Each roller of a carton conveyor turns on a fixed axle, and there are twelve in a machine: 1,440 a year.

The axle spans 544 mm between the inner faces of two 3 mm steel side rails. Each rail has a 9 mm hole on its centre line for an M8 × 16 screw from outside. The roller's bearings sit on spacer sleeves with a 15.1 mm bore, which slide over the axle and reach the rails.

Cartons weigh up to 15 kg. When they pile up at the end stop the rollers slip, and the drive chain pulls as well; the bearing on that side then passes up to 300 N, 75 mm from the rail. The axle also holds the rails at their distance. Dusty hall with occasional splashes.

Sleeves of 15.1 mm bore suit a 15 mm bright bar as it comes, with no turning along its length. At this quantity that matters: only the ends are worked, faced to 544 mm, drilled and tapped.

If the ends are taken as free to tilt, the moment at the loaded bearing stays under 300 × 75 = 22,500 N mm. A 15 mm bar has a modulus of 331 mm³, so the stress is at most 68 MPa. S235 is enough.

The M8 × 16 screws pass 3 mm of rail and engage 13 mm, more than one and a half diameters. The thread runs 2.5 mm deeper, so the screw clamps the rail before it bottoms. Drawn tight, the faced ends set the rails' distance and stop the axle turning. Zinc plating keeps it from rusting to the sleeves.

CAD program (CadQuery, mm):

```python
"""Roller spindle."""

import cadquery as cq

PITCH = {2.5: 0.45, 3: 0.5, 4: 0.7, 5: 0.8, 6: 1, 8: 1.25, 10: 1.5, 12: 1.75, 16: 2}
PLATE = 3
CONV_W = 550
SPINDLE_D = 15


def tapped(d, engaged):
    """A blind thread for a screw that goes in so far, with the tap drill's hole and point under it."""
    core, depth = round(d - PITCH[d], 1), engaged + 2 * PITCH[d]
    floor = depth + 3 * PITCH[d]
    return (
        cq.Workplane("XZ")
        .polyline([
            (0, 0),
            (d / 2, 0),
            (d / 2, -depth),
            (core / 2, -depth),
            (core / 2, -floor),
            (0, -floor - 0.3 * core),
        ])
        .close()
        .revolve(360, (0, 0, 0), (0, 1, 0))
    )


SPINDLE_L = CONV_W - 2 * PLATE

thread = tapped(8, 16 - PLATE).translate((0, 0, SPINDLE_L / 2))

spindle = (
    cq.Workplane("XY")
    .circle(SPINDLE_D / 2)
    .extrude(SPINDLE_L / 2, both=True)
    .cut(thread)
    .cut(thread.mirror("XY"))
)

result = spindle
```
